A coil turnstile turns on a slewing ring that is bolted to a welded base. This part is the machined seat between the two.

Heights are from the top face of the base's 50 mm top plate, which is 1,420 across; the part is welded to it.
- Slewing ring, fixed half: outside 1,022, inside 902, underside at height 13. It must be centred within 0.1 mm each way.
- 36 M20 bolts on a 978 circle, evenly spaced, the first 5° from the x axis, pass down into threads in the top plate. Each is drawn to about 137 kN.
- Tipping moment 112 kN m.
- The seat must be flat after welding. Indoors, greasy.
- 10 a year.

Welding will warp the top plate, and facing all of it would be slow. A raised ring gives the portal mill a narrow band to cut flat once the base is welded and stress relieved. It is plasma cut from S235, which welds easily to the plate.

Finished, it is 16 thick, 1,060 outside and 910 inside. A recess 3 deep and 1,022.2 across puts the slewing ring at height 13 and centres it with 0.1 each way. Outside the recess a lip 19 wide remains.

The 36 holes are 22, clear of the M20 shanks, so the bolts stretch through this part and grip only in the plate below. All the preload, 36 × 137 kN, spreads over about 153,000 mm² of seat: 32 N/mm², which mild steel carries easily.

CAD program (build123d, mm):

```python
"""Seat ring."""

from build123d import *

TOP_Z, TOP_T = 470, 50
BASE_H = TOP_Z + TOP_T
DECK_Z = 605
RING_OD = 1022
RING_T = 65
RING_STEP = 10
OUTER_PCD = 978
OUTER_BOLTS = 36
REGISTER, REGISTER_PLAY = 3, 0.2  # the recesses that centre the rings
INNER_Z = DECK_Z + REGISTER - RING_T
OUTER_Z = INNER_Z - RING_STEP
SEAT_OD, SEAT_ID, SEAT_T = 1060, 910, OUTER_Z + REGISTER - BASE_H
THREAD = {4: (0.7, 4.5), 5: (0.8, 5.5), 6: (1, 6.6), 8: (1.25, 9), 10: (1.5, 11), 12: (1.75, 13.5), 16: (2, 17.5), 20: (2.5, 22), 24: (3, 26), 30: (3.5, 33)}
DOWN = (Align.CENTER, Align.CENTER, Align.MAX)


def turned(angle):
    return Rot(0, 0, angle)


def circle_of(pcd, count, start=0):
    return [turned(start + k * 360 / count) * Pos(pcd / 2, 0) for k in range(count)]


OUTER_HOLES = circle_of(OUTER_PCD, OUTER_BOLTS, 180 / OUTER_BOLTS)


def bore(d, depth):
    Cylinder(d / 2, depth, align=DOWN, mode=Mode.SUBTRACT)


def lathe(*profile, mode=Mode.ADD):
    """Revolves an outline of (radius, z) about z."""
    with BuildSketch(Plane.XZ) as outline:
        Polygon(*profile, align=None)
    add(revolve(outline.sketch, Axis.Z, mode=Mode.PRIVATE), mode=mode)


def ring(outer_d, inner_d, z0, z1, mode=Mode.ADD):
    lathe((inner_d / 2, z0), (outer_d / 2, z0), (outer_d / 2, z1), (inner_d / 2, z1), mode=mode)


with BuildPart() as seat_ring:
    ring(SEAT_OD, SEAT_ID, 0, SEAT_T)
    with Locations((0, 0, SEAT_T)):
        bore(RING_OD + REGISTER_PLAY, REGISTER)
    with Locations(*OUTER_HOLES):
        Hole(THREAD[20][1] / 2)

result = seat_ring.part
```
